A robot's forearm cover has an open slot at its rear, 44.3 mm wide at the foot and 45 at the top, so that it can be lifted off past a fixed conduit; this part closes the slot and carries on the cover's rounded surface. The datum is the rear face of a steel bracket at the height of its two M3 threads, which lie at y = ±12. The cover's outer skin, 3 mm thick, passes 10 mm behind that face, and the slot runs from 10 mm below the threads to about 30 above. The conduit's way, Ø45 at the top of the slot, is centred 27.5 mm ahead of the face. Only hands load it, indoors, when it comes off for inspection. We need 1,000 a year.

It has to look like a piece of the cover, so it gets the same skin, 3 mm thick, in injection-moulded ABS. The curved surface would be slow to cut from solid, and 1,000 a year carry a small mould.

The part is 43.6 wide at the rear, which leaves 0.35 on each side at the slot's foot, and its flanks taper by 0.5° toward the front, where the gap at the top grows to about 0.9. So it slides in from behind and also leaves the mould along that line. The front edge is hollowed to Ø45 round the conduit. This leaves a horn on each side, which 20.5 ahead of the bracket's face would run out to an edge only 0.15 wide, and ABS will not fill that reliably. So the horns end 17 ahead of the face, where they are still about 1.7 wide.

Two hollow bosses, Ø10.5 at the foot, reach in from the skin and stand on the bracket. The screw heads sit deep inside them on floors 2 thick, so tightening presses the floor on steel and does not pull the skin inward. A driver reaches both from behind, with the conduit in place.

The model, in build123d:

```python
"""Tail cover. +X points to the rear and Z up; the bracket's rear face lies at x = 48.5, and its threads at z = 306.5."""

import functools
import math
from build123d import *

def sin(angle):
    return math.sin(math.radians(angle))


def cos(angle):
    return math.cos(math.radians(angle))


def tan(angle):
    return math.tan(math.radians(angle))


CLEARANCE = {3: 3.4, 4: 4.5, 5: 5.5, 8: 9}
NOSE = -332
TAIL = 59
SEAM_Z = 265
SEAM_SLOPE = 4.5
FOREARM_ROWS = [
    # seam: x, half width | cover: side band, half width of the crown, its edge, its middle (above the seam) | body: flank's lower edge x, y, z, keel x, y
    (NOSE, 5, 2, 2.5, 4, 5, -323, 4, 246, -315, 3.5),
    (-330, 14, 8, 7, 13, 16, -321.5, 11.5, 246, -314, 10),
    (-325, 25, 13, 13, 23, 27, -317, 21, 246, -310, 18),
    (-315, 36, 17, 19, 32, 37, -309, 31, 245, -303, 27.5),
    (-300, 44, 20, 24, 40, 45, -297, 39, 244, -293, 35),
    (-275, 49, 24, 28, 47, 52, -275, 44, 242, -275, 39),
    (-235, 54, 28, 33, 57, 62, -235, 48, 240, -235, 41),
    (-160, 59, 31, 38, 70, 74, -160, 55, 242, -160, 43),
    (-100, 61, 32, 39, 76, 80, -100, 58, 245, -100, 44),
    (-55, 61, 32, 39, 75, 79, -55, 58.5, 246, -55, 44),
    (-20, 61, 32, 39, 68, 73, -20, 58.5, 247, -24, 44),
    (0, 60.5, 32, 40, 59, 63, 0, 58, 247, -6, 43),
    (22, 59, 31, 41, 46, 49, 21, 56.5, 247, 10, 41),
    (42, 54, 27, 39, 33.5, 36, 41, 51.5, 247, 24, 35),
    (53, 45, 23, 33, 27, 28.5, 51, 43, 247, 32, 28),
    (58, 34, 19, 25, 22, 23.5, 55.5, 33, 247, 37, 21),
    (TAIL, 24, 14, 18, 17, 18, 56.5, 23, 247, 40, 14)]
COVER_WALL, COVER_LEAN, SEAM_GAP = 3, 0.05, 0.4
FOREARM_DRAFT = 2
PAD_CENTRE = (-131, 0, 361)
CONDUIT_FOOT = (21, 0, 342)
CONDUIT_WAY = 44  # open to the rear, so that the cover lifts straight off; the tail cover closes it
TAIL_FRONT, TAIL_SCREWS, TAIL_BOSS, TAIL_FLOOR = 31.5, [(12, 306.5), (-12, 306.5)], (10.5, 6.5), 2  # the front, where the horns beside the conduit are still 1.7 wide | the bosses' outside and inside
POST_TOP = 279
BRACKET_REAR = 48.5
UP = (Align.CENTER, Align.CENTER, Align.MIN)
CUT = Mode.SUBTRACT


def seam(x):
    return SEAM_Z + (x - NOSE) * tan(SEAM_SLOPE)


def sloped(origin, angle):
    """A plane that rises toward +X by angle."""
    return Plane(origin, x_dir=(cos(angle), 0, sin(angle)), z_dir=(-sin(angle), 0, cos(angle)))


SEAM_PLANE = sloped((NOSE, 0, SEAM_Z), SEAM_SLOPE)


def chamfered(corners):
    """Corners (diameter, z) or (diameter, z, chamfer) as points (radius, z)."""
    points = []
    for k, corner in enumerate(corners):
        here = Vector(corner[0] / 2, corner[1])
        if len(corner) == 2:
            points.append(here)
        else:
            points += [here + (Vector(c[0] / 2, c[1]) - here).normalized() * corner[2] for c in (corners[k - 1], corners[(k + 1) % len(corners)])]
    return [(round(p.X, 4), round(p.Y, 4)) for p in points]


def half_section(corners):
    with BuildSketch(Plane.XZ, mode=Mode.PRIVATE) as section:
        with BuildLine():
            Polyline(*chamfered(corners), close=True)
        make_face()
    return section.sketch


def turned(corners):
    with BuildPart(mode=Mode.PRIVATE) as body:
        revolve(half_section(corners), Axis.Z)
    return body.part


def cored(d, depth, draft=FOREARM_DRAFT):
    """A drafted pocket from z = 0 downward, d across at its floor."""
    return turned([(0, 0), (d + 2 * depth * tan(draft), 0), (d, -depth), (0, -depth)])


@functools.cache
def faired_rows(count=35):
    """The forearm's rows at even steps, on curves that pass through the given ones and never overshoot them."""
    rows = FOREARM_ROWS
    steps = [math.dist(a[:6], b[:6]) ** 0.7 for a, b in zip(rows, rows[1:])]
    rates = [[(v - u) / h for u, v in zip(a, b)] for a, b, h in zip(rows, rows[1:], steps)]
    slopes = [rates[0], *([2 * p * q / (p + q) if p * q > 0 else 0 for p, q in zip(a, b)] for a, b in zip(rates, rates[1:])), rates[-1]]
    out = []
    for i in range(count):
        s, k = i * sum(steps) / (count - 1), 0
        while k < len(steps) - 1 and s > steps[k]:
            s, k = s - steps[k], k + 1
        t, h = s / steps[k], steps[k]
        out.append([(1 + 2 * t) * (1 - t) ** 2 * a + t * (1 - t) ** 2 * h * p + t * t * (3 - 2 * t) * b + t * t * (t - 1) * h * q
                    for a, b, p, q in zip(rows[k], rows[k + 1], slopes[k], slopes[k + 1])])
    return out


def eased(a, corner, b, before, after):
    """A corner, between the points where its rounding starts and ends: that share along the leg before it, and along the leg after."""
    return [corner + (a - corner) * before, corner, corner + (b - corner) * after]


def blend(*legs):
    """Start, middle and end of the curve that rounds a corner."""
    p, corner, q = eased(*legs)
    return [p, p * 0.25 + corner * 0.5 + q * 0.25, q]


def cover_section(x, half, band, crown, edge, top):
    """Points over the cover from rim to rim: side band, shoulder, slope, brow and crown."""
    lean = COVER_LEAN * (NOSE + TAIL - 2 * x) / (TAIL - NOSE)
    spot = lambda y, high: Vector(x + lean * high, y, seam(x) + high)
    foot, shoulder, brow, ridge = spot(half + 4 * COVER_LEAN, -4), spot(half - COVER_LEAN * band, band), spot(crown, edge), spot(crown * 0.4, top)
    low, high = blend(foot, shoulder, brow, 0.22, 0.22), blend(shoulder, brow, ridge, 0.3, 0.5)
    side = [foot, (foot + low[0]) / 2, *low, *high, high[2] * 0.25 + ridge * 0.5 + spot(0, top) * 0.25]
    return [*side, spot(0, top), *(Vector(p.X, -p.Y, p.Z) for p in side[::-1])]


@functools.cache
def cover_loft(wall=0):
    """The cover's skin as a solid, or the room that lies wall inside it; both run on below the seam."""
    grid = [cover_section(*row[:6]) for row in faired_rows()]
    rows, points = len(grid) - 1, len(grid[0]) - 1

    def inward(i, k):
        if i in (0, rows):
            return Vector(-1 if i else 1, 0, 0)
        across = sum(((grid[i][b] - grid[i][a]).normalized() for a, b in ((k - 1, k), (k, k + 1)) if a >= 0 and b <= points), Vector())
        return ((grid[i + 1][k] - grid[i][k]).normalized() + (grid[i][k] - grid[i - 1][k]).normalized()).cross(across).normalized()

    grid = [[p + inward(i, k) * wall for k, p in enumerate(row)] for i, row in enumerate(grid)]
    spans = [0, 13, 26, 33, 40, 58, 68, 77, 86, 96]
    spans += [2 * spans[-1] - s for s in spans[-2::-1]]
    return Solid.make_loft([Wire([Edge.make_spline(row, parameters=spans), Edge.make_line(row[-1], row[0])]) for row in grid])


MOULD_DRAFT = 1


def conduit_way(slot=0):
    """The hole round the conduit's fitting, drawn out so far to the rear."""
    with BuildPart(mode=Mode.PRIVATE) as way:
        with BuildSketch(Plane.XY.offset(POST_TOP)):
            with Locations((CONDUIT_FOOT[0] + slot / 2, 0)):
                SlotCenterToCenter(slot, CONDUIT_WAY) if slot else Circle(CONDUIT_WAY / 2)
        extrude(amount=PAD_CENTRE[2] - POST_TOP, taper=-MOULD_DRAFT / 2)
    return way.part


TAIL_SEATS = [Location((BRACKET_REAR, y, z), (0, 90, 0)) for y, z in TAIL_SCREWS]


@functools.cache
def tail_wedge():
    """The width of the slot, with draft toward the front."""
    with BuildPart(mode=Mode.PRIVATE) as wedge:
        with BuildSketch(Plane.YZ.offset(TAIL)):
            with Locations((0, POST_TOP)):
                Rectangle(CONDUIT_WAY - SEAM_GAP, PAD_CENTRE[2] - POST_TOP, align=(Align.CENTER, Align.MIN))
        extrude(amount=TAIL_FRONT - TAIL, taper=MOULD_DRAFT / 2)
    return wedge.part


@functools.cache
def tail_room():
    """What the tail cover's core forms: its inside, round two bosses that stand on the conduit's bracket, and the fitting's way."""
    with BuildPart(mode=Mode.PRIVATE) as room:
        add(cover_loft(COVER_WALL))
        with Locations(*TAIL_SEATS):
            Cone(TAIL_BOSS[0] / 2, TAIL_BOSS[0] / 2 + (TAIL - BRACKET_REAR) * tan(MOULD_DRAFT), TAIL - BRACKET_REAR, align=UP, mode=CUT)
        add(conduit_way())
    return room.part


@functools.cache
def tail_screw_holes():
    with BuildPart(mode=Mode.PRIVATE) as holes:
        with Locations(*TAIL_SEATS):
            Cylinder(CLEARANCE[3] / 2, TAIL_FLOOR, align=UP)
            with Locations((0, 0, TAIL - BRACKET_REAR + TAIL_FLOOR)):
                add(cored(TAIL_BOSS[1], TAIL - BRACKET_REAR, MOULD_DRAFT))
    return holes.part


with BuildPart() as tail:
    add(cover_loft())
    add(tail_wedge(), mode=Mode.INTERSECT)
    add(tail_room(), mode=CUT)
    split(bisect_by=SEAM_PLANE.offset(SEAM_GAP))
    add(tail_screw_holes(), mode=CUT)

result = tail.part
```
